- Closes the dry box of a pool cleaner and carries its pump and main board.
- Datum: pump axis, x forward, y left; heights from the tub's rim, in mm.
- Tub: opening x −40.3 to 69.3, y ±108.3, with a sealing cord round it. Screws at x −49.3 and 78.3, y 0, ±48, ±96; and at y ±117.3, x −17, 11, 63.
- Pump motor hangs below: face at 6, four screws at ±22. Its base, 36 across up to height 10, has a nose 26 across with an O-ring at 16 to 18.7.
- Pump duct: foot at 39, four screws on radius 43, at 45° to x. No 12 mm finger may pass under it.
- Board, 98 x 64: face at 6, centre x 15, y −69, screws ±44, ±27.
- Four M12 fittings at y 72, x −23, 3.5, 30, 56.5.
- A knob's magnet sweeps at 18.5 round x 11, y −74, read from the board.
- 0.3 bar outside, 0.5 bar in test. 30,000 a year.

Everything that passes the cover wants a flat top, so I make it a shallow PC-ABS moulding, 3 mm thick, with its top at height 17. That clears the magnet by 1.5 mm and leaves the board's switches within its reach.

The pump's nose sits in a collar 11 mm long, which gives its O-ring a smooth bore. One core forms that bore from below, so no parting line crosses the seal.

Twenty upright fins ring the duct's mouth. The gaps are about 10 mm, too narrow for the finger, and leave some 4,100 mm² for the water, more than the 3,020 mm² of a 62 mm duct.

Six ribs, 5 mm deep, cross the ceiling inside. If their ends merely hinged, the one beside the pump would see about 44 MPa at 0.3 bar, and 73 MPa in the leak test, which is more than PC-ABS bears. The side walls and the motor's flange bring that down, but how far must be tested. This is the cover's weak spot.

The model, in CadQuery:

```python
"""Box cover. The pump's axis stands at x = 19, y = 0, and the tub's rim lies at z = 135."""

import math
import cadquery as cq

OUTLET_X = 19
BOX_X, BOX_Y, BOX_FLOOR, BOX_RIM, BOX_TOP = (-20, 87), 107, 31, 135, 152
BOX_FLANGE = 13.5
BOX_SCREW_AT = 9
NOSE_D = 26
BASE_T = 4
PUMP_Z = 141
PUMP_SCREW = 22
DUCT_Z = 174
DUCT_SCREW_R = 43
BOARD_AT = (34, -69)
BOARD_HOLES = (44, 27)
BOARD_Z = 141
BOX_PORTS = [(-4 + 26.5 * k, 72) for k in range(4)]  # relief valve, sockets for the leads of charger and light, water probe
WALL = 3.0  # thickness of walls, top and flange
DRAFT = 0.7
TAN_DRAFT = math.tan(math.radians(DRAFT))


def across(points, y0, y1):
    """A side view (x, z), drawn out from y0 to y1."""
    return cq.Workplane("XZ", origin=(0, y1, 0)).polyline(points).close().extrude(y1 - y0)


def turned(points):
    """A half section (r, z), revolved about z."""
    return cq.Workplane("XZ").polyline(points).close().revolve(360, (0, 0, 0), (0, 1, 0))


def peg(z, way, d, length, draft):
    """A boss, stud or hole of diameter d at its foot, which narrows along way by draft."""
    end = z + way * length
    return turned([(0, z), (d / 2, z), (d / 2 - length * math.tan(math.radians(draft)), end), (0, end)])


def rounded(width, height, r):
    sketch = cq.Sketch().rect(width, height)
    return sketch.vertices().fillet(r) if r else sketch


def pad(x0, x1, y0, y1, z0, z1, r=0.0, draft=DRAFT):
    """A block with round corners that has these sizes at z0 and narrows toward z1 by draft."""
    d = abs(z1 - z0) * math.tan(math.radians(draft))
    foot = rounded(x1 - x0, y1 - y0, r)
    end = rounded(x1 - x0 - 2 * d, y1 - y0 - 2 * d, r and r - d)
    return (
        cq.Workplane("XY", origin=((x0 + x1) / 2, (y0 + y1) / 2, z0))
        .placeSketch(foot, end.moved(cq.Location(cq.Vector(0, 0, z1 - z0))))
        .loft(ruled=True)
    )


def boss(z, way, d, length):
    """A screw boss whose end lies at z; it thickens toward its root, along way."""
    return peg(z, way, d, length, -DRAFT)


def pilot(z, way, screw, length):
    """The cored hole for a thread-forming screw, with a lead-in."""
    r = 0.4 * screw
    end = z + way * length
    return turned([(0, z), (r + 0.4, z), (r, z + way * 0.6), (r - 0.009 * length, end), (0, end)])


def placed(solid, points):
    """Copies of a solid that stands on the z axis, one at each point (x, y)."""
    return cq.Workplane("XY").pushPoints(points).eachpoint(lambda loc: solid.val().moved(loc), True)


def drilled(points, z, d, depth):
    """Straight holes of diameter d, from z upward."""
    return cq.Workplane("XY", origin=(0, 0, z)).pushPoints(points).circle(d / 2).extrude(depth)


def polar(r, angle, centre=(0, 0)):
    return centre[0] + r * math.cos(math.radians(angle)), centre[1] + r * math.sin(math.radians(angle))


UP = 1
DOWN = -1
SIDES = (-1, 1)
BOX_SPREAD = (BOX_RIM - BOX_FLOOR) * TAN_DRAFT
BOX_SCREWS = [(x, y) for x in (BOX_X[0] - BOX_SPREAD - BOX_SCREW_AT, BOX_X[1] + BOX_SPREAD + BOX_SCREW_AT) for y in (-96, -48, 0, 48, 96)]
BOX_SCREWS += [(x, s * (BOX_Y + BOX_SPREAD + BOX_SCREW_AT)) for x in (2, 30, 82) for s in SIDES]
PUMP_SCREWS = [(OUTLET_X + a * PUMP_SCREW, b * PUMP_SCREW) for a in SIDES for b in SIDES]
DUCT_SCREWS = [polar(DUCT_SCREW_R, 45 + 90 * k, (OUTLET_X, 0)) for k in range(4)]
BOARD_SCREWS = [(BOARD_AT[0] + a * BOARD_HOLES[0], BOARD_AT[1] + b * BOARD_HOLES[1]) for a in SIDES for b in SIDES]
GUARD_FINS, GUARD_R, COLLAR_TOP = 20, (37, 41), BOX_TOP + 4


def box_wall(offset, z0, z1, draft=DRAFT):
    """The box's outline, offset from the inside of its rim at z0, narrowing toward z1."""
    d = BOX_SPREAD + offset
    return pad(BOX_X[0] - d, BOX_X[1] + d, -BOX_Y - d, BOX_Y + d, z0, z1, 6 + d, draft)


ceiling = BOX_TOP - WALL
r, low, high = NOSE_D / 2, PUMP_Z + BASE_T, COLLAR_TOP
cover = (
    box_wall(WALL, BOX_RIM, BOX_TOP)
    .union(box_wall(BOX_FLANGE, BOX_RIM, BOX_RIM + WALL))
    .cut(box_wall(0, BOX_RIM, ceiling))
)

# outside: gussets on the flange, the collar for the pump's base, posts for the duct, and fins that keep fingers out of its mouth
x0, x1 = BOX_X[0] - BOX_SPREAD, BOX_X[1] + BOX_SPREAD
for x, s in ((x0, -1), (x1, 1)):
    for y in (-72, -24, 24, 72):
        gusset = across([(x + s * 2, BOX_RIM + 2), (x + s * 12.5, BOX_RIM + 2), (x + s * 2, BOX_TOP - 2)], y - 1, y + 1)
        cover = cover.union(gusset.intersect(pad(-50, 120, y - 1, y + 1, BOX_RIM, BOX_TOP, 0, 1)))

collar = turned([(0, low), (r + 2.9, low), (r + 3, ceiling + 1), (r + 2.9, high), (0, high)])
fin = pad(*GUARD_R, -1.1, 1.1, BOX_TOP - 1, DUCT_Z - 0.3)
fins = (
    cq.Workplane("XY", origin=(OUTLET_X, 0, 0))
    .polarArray(0, 45, 360, GUARD_FINS)
    .eachpoint(lambda loc: fin.val().moved(loc), True)
)
cover = (
    cover.union(collar.translate((OUTLET_X, 0, 0)))
    .union(placed(boss(DUCT_Z, DOWN, 7.4, DUCT_Z - BOX_TOP + 1), DUCT_SCREWS))
    .union(fins)
)

# inside: the pump motor's bosses, the board's bosses, ribs against the water's pressure, and ribs that locate it in the tub
for y in (-87, -57, -35.5, 35.5, 57, 87):
    cover = cover.union(pad(x0 - 1, x1 + 1, y - 1.1, y + 1.1, ceiling + 1, ceiling - 5))
cover = (
    cover.union(placed(boss(PUMP_Z, UP, 7.4, ceiling - PUMP_Z + 1), PUMP_SCREWS))
    .union(placed(boss(BOARD_Z, UP, 6.4, ceiling - BOARD_Z + 1), BOARD_SCREWS))
)
for y in (-15, 15, 94):
    for x, s in ((x0, 1), (x1, -1)):
        rib = across([(x - s, ceiling + 1), (x + s * 6, ceiling + 1), (x + s * 3, BOX_RIM - 4), (x + s * 1.2, BOX_RIM - 4), (x + s * 0.2, BOX_RIM), (x - s, BOX_RIM)], y - 2, y + 2)
        cover = cover.union(rib.intersect(pad(-50, 120, y - 1.1, y + 1.1, BOX_TOP, BOX_RIM - 5)))

mouth = turned([(0, low), (r + 0.7, low), (r + 0.14, low + 1.5), (r + 0.05, high), (0, high)])
cover = (
    cover.cut(drilled(BOX_SCREWS, BOX_RIM, 3.9, WALL))
    .cut(drilled(BOX_PORTS, ceiling, 12.2, WALL))
    .cut(placed(pilot(DUCT_Z, DOWN, 3.5, 12), DUCT_SCREWS))
    .cut(placed(peg(ceiling, UP, 3.6, DUCT_Z - ceiling - 15, DRAFT), DUCT_SCREWS))
    .cut(placed(pilot(PUMP_Z, UP, 3.5, 8.5), PUMP_SCREWS))
    .cut(placed(pilot(BOARD_Z, UP, 2.9, 8.6), BOARD_SCREWS))
    .cut(mouth.translate((OUTLET_X, 0, 0)))
)

result = cover
```
